A syringe's plunger works the slider of a toy gripper. This part is the slider's lowest plate above the deck; one more, on the same pins, runs beneath it. It slides on the deck and takes the plunger's pull low down, so that the slider doesn't tilt.

Datum: midway between the slider's two pins, on the deck's surface.

- Pins: 4.75 mm, fixed in the part, 8 mm to each side.
- Room in height: 3.3 mm, between the deck and moving links above.
- Plunger axis: 7.2 mm up. Its thumb plate, 15 mm in diameter and 1.6 thick, stands 8.3 mm behind the pins and dips 0.3 mm into a slot in the deck. An upright rib, 1.2 mm thick, runs rearward from it.
- Pull: up to 9 N rearward, shared with a plate 9.5 to 12.5 mm up.
- Push: up to 25 N forward, shared with the same plate.
- Jaw ends of 7 mm radius come within 14.8 mm, centre to centre, ahead of each pin.
- The syringe's flange stays at least 28 mm behind.
- 20,000 a year.

The other plate grips the plunger above its axis. If it pulled alone, the force would act some 11 mm above the deck and cock the pins. This one grips the thumb plate's lower rim, so the pull is shared above and below the axis.

Plywood of 3 mm leaves 0.3 mm of the height for sliding. The plate is routed.

A T-shaped slot holds the thumb plate. Its cross bar is 13.5 mm long and 2.2 mm wide, since the rim is 12.6 mm wide at the plate's top face. Its stem lets the rib out to the rear. The pull comes on the wood behind the cross bar, so the plate runs back in a tail to 17 mm, which leaves 7.6 mm there beside the stem. The push comes on the wood ahead of the cross bar, which is 14.2 mm deep.

Round the pins the outline has a radius of 7 mm, which clears the jaw ends by 0.8 mm. The pins are glued in 4.9 mm holes.

CAD program (CadQuery, mm):

```python
"""Slider shoe. The slider's lowest plate above the deck, on which it runs."""

from math import asin, atan2, cos, hypot, sin
import cadquery as cq

PLY = 3
INSIDE_R = 0.8
GLUE_HOLE = 4.9
THUMB_SLOT_W = 2.2
PIN_X = 8
OVAL_R = 7
SHOE_TAIL, SHOE_TAIL_R, SHOE_SLOT_L = 17, 3, 13.5  # the shoe takes the plunger's pull at the deck, so the slider can't cock
SLIDER_REAR = 24
THUMB_Y = 8.3


def tangent(x0, y0, r0, x1, y1, r1):
    """The ends of the straight tangent on the right-hand side of two rounds, going from the first to the second."""
    heading = atan2(y1 - y0, x1 - x0) - asin((r1 - r0) / hypot(x1 - x0, y1 - y0))
    out_x, out_y = sin(heading), -cos(heading)
    return (x0 + out_x * r0, y0 + out_y * r0), (x1 + out_x * r1, y1 + out_y * r1)


def thumb_slot(length):
    """A T-slot for a plunger's thumb plate and one of its ribs, open towards +y."""
    plate = (
        cq.Workplane("XY")
        .box(length, THUMB_SLOT_W, PLY, centered=(True, True, False))
        .edges("|Z")
        .fillet(INSIDE_R)
    )
    rib = cq.Workplane("XY").box(THUMB_SLOT_W, SLIDER_REAR, PLY, centered=(True, False, False))
    return plate.union(rib)


(x0, y0), (x1, y1) = tangent(PIN_X, 0, OVAL_R, SHOE_TAIL_R, SHOE_TAIL - SHOE_TAIL_R, SHOE_TAIL_R)

shoe = (
    cq.Workplane("XY")
    .moveTo(-PIN_X, -OVAL_R)
    .lineTo(PIN_X, -OVAL_R)
    .tangentArcPoint((x0, y0), relative=False)
    .lineTo(x1, y1)
    .tangentArcPoint((SHOE_TAIL_R, SHOE_TAIL), relative=False)
    .lineTo(-SHOE_TAIL_R, SHOE_TAIL)
    .tangentArcPoint((-x1, y1), relative=False)
    .lineTo(-x0, y0)
    .tangentArcPoint((-PIN_X, -OVAL_R), relative=False)
    .close()
    .extrude(PLY)
)
glue_holes = (
    cq.Workplane("XY")
    .pushPoints([(-PIN_X, 0), (PIN_X, 0)])
    .circle(GLUE_HOLE / 2)
    .extrude(PLY)
)
shoe = shoe.cut(glue_holes).cut(thumb_slot(SHOE_SLOT_L).translate((0, THUMB_Y, 0)))

result = shoe
```
